The cap closes the top of a brushless motor's rotor and joins its magnet ring, shaft and propeller. Heights are from the motor's mounting face. The shaft has a 7.6 mm collar ending at 32 and above it a 6.03 mm seat up to 36.2. The steel ring is 36 mm outside and 33.2 in bore, with its top at 32. Inside it lie fourteen magnets, each 0.9 mm thick over 19 degrees, with their upper ends at 28. The fixed stator is 31 mm across up to 28, and its windings rise to 30.5. A propeller hub 16 mm across is clamped down at 36.5 by a nut on the shaft. Its underside has eight hollows, 45 degrees apart, which reach from about radius 4 mm to 6.6 mm or beyond. Peak torque is 0.55 N m, unloaded speed 20,000 rpm, and cooling air must leave through the top. The yearly need is 800.

At 20,000 rpm the fits must run true, so spigot, hollow and shaft bore are turned in one chucking, in light aluminium 7075-T6.

The 6 mm bore presses on the shaft by 0.03 mm and rests on its collar. A spigot 4 mm long presses into the ring by 0.05 mm. Below it, fourteen fingers 1.5 mm long space the magnets; each pocket spans 19.4 degrees for a 19 degree magnet. The 31.4 mm hollow clears the stator by 0.2 mm all round, and its ceiling at 32 clears the windings by 1.5 mm.

Eight large and eight small windows let the air out. The ribs between them carry little: 0.55 N m at radius 11 mm is 50 N, or about 3 N a rib.

The propeller sits on a 14 mm face with eight milled grooves, 0.3 mm deep. The clamped hub beds into them only where it is solid, and its hollows have the same 45 degree pitch as the grooves. The propeller must therefore be fitted with its hollows midway between the grooves, 22.5 degrees off, so that torque does not rest on plain friction alone; with the hollows over the grooves it would.

The part in build123d (millimetres):

```python
"""Bell cap."""

import math
from build123d import *

BELL_D = 36
BELL_TOP = 34.5
BELL_EDGE = 2.5
SEAT_D = 14
SEAT_Z = 36.5
VENTS, VENT_OUT, BIG_VENT_IN, BIG_VENT_W, SMALL_VENT_IN, SMALL_VENT_W, VENT_CORNER = 8, 14.4, 9, 4.7, 11, (1.9, 3.3), 0.8
STATOR_D = 31
POLES = 14
MAGNET_ARC = 19
RING_WALL, AIR_GAP = 1.4, 0.2                           # the ring carries the magnets' flux below the steel's knee
RING_BORE, CAP_BORE = BELL_D - 2 * RING_WALL, STATOR_D + 2 * AIR_GAP
SPIGOT_Z, CAP_CEILING, RING_PRESS = 28, 32, 0.05
RING_TOP = BELL_TOP - BELL_EDGE
FINGER_L, FINGER_D, FINGER_ARC = 1.5, RING_BORE - 0.1, 6.3      # the cap's fingers space the magnets
HUB_BORE = 6
SERRATIONS, SERRATION_W, SERRATION_DEPTH, SERRATION_IN = 8, 1.5, 0.3, 4.6                   # grooves that grip the propeller
LEAD_IN = 0.3


def turned(points, angle):
    c, s = math.cos(math.radians(angle)), math.sin(math.radians(angle))
    return [(x * c - y * s, x * s + y * c) for x, y in points]


def outline(points):
    """A polygon where its points put it, facing up whichever way round they run."""
    twice_area = sum(a[0] * b[1] - b[0] * a[1] for a, b in zip(points, points[1:] + points[:1]))
    return Face(Wire.make_polygon(points if twice_area > 0 else points[::-1]))


BIG_VENT = [(BIG_VENT_IN, -BIG_VENT_W / 2), (VENT_OUT, -BIG_VENT_W / 2), (VENT_OUT, BIG_VENT_W / 2), (BIG_VENT_IN, BIG_VENT_W / 2)]
SMALL_VENT = [(SMALL_VENT_IN, -SMALL_VENT_W[0] / 2), (VENT_OUT, -SMALL_VENT_W[1] / 2), (VENT_OUT, SMALL_VENT_W[1] / 2), (SMALL_VENT_IN, SMALL_VENT_W[0] / 2)]

spigot, finger, tips, c = (RING_BORE + RING_PRESS) / 2, FINGER_D / 2, SPIGOT_Z - FINGER_L, LEAD_IN
with BuildPart() as cap:
    with BuildSketch(Plane.XZ):
        with BuildLine():
            Polyline((BELL_D / 2 - BELL_EDGE, BELL_TOP), (SEAT_D / 2, BELL_TOP), (SEAT_D / 2, SEAT_Z), (HUB_BORE / 2, SEAT_Z), (HUB_BORE / 2, CAP_CEILING + c),
                     (HUB_BORE / 2 + c, CAP_CEILING), (CAP_BORE / 2, CAP_CEILING), (CAP_BORE / 2, tips), (finger - c, tips), (finger, tips + c),
                     (finger, SPIGOT_Z), (spigot, SPIGOT_Z + c), (spigot, RING_TOP), (BELL_D / 2, RING_TOP))
            JernArc((BELL_D / 2, RING_TOP), (0, 1), BELL_EDGE, 90)
        make_face()
    revolve(axis=Axis.Z)
    with BuildSketch(Plane.XY.offset(tips)):                # a pocket for each magnet's end, between the fingers
        with PolarLocations(0, POLES, MAGNET_ARC / 2):
            add(outline([(0, 0), *(turned([(BELL_D, 0)], side * (360 / POLES - FINGER_ARC) / 2)[0] for side in (1, -1))]))
        Circle(SEAT_D / 2, mode=Mode.SUBTRACT)
    extrude(amount=FINGER_L, mode=Mode.SUBTRACT)
    for vent, start in ((BIG_VENT, 0), (SMALL_VENT, 180 / VENTS)):
        with BuildSketch(Plane.XY.offset(CAP_CEILING)) as vents:
            with PolarLocations(0, VENTS, start):
                add(outline(vent))
            fillet(vents.vertices(), VENT_CORNER)
        extrude(amount=BELL_TOP - CAP_CEILING, mode=Mode.SUBTRACT)
    with BuildSketch(Plane.XY.offset(SEAT_Z)):
        with PolarLocations(SERRATION_IN + SEAT_D / 4, SERRATIONS):
            SlotCenterToCenter(SEAT_D / 2, SERRATION_W)
    extrude(amount=-SERRATION_DEPTH, mode=Mode.SUBTRACT)

result = cap.part
```
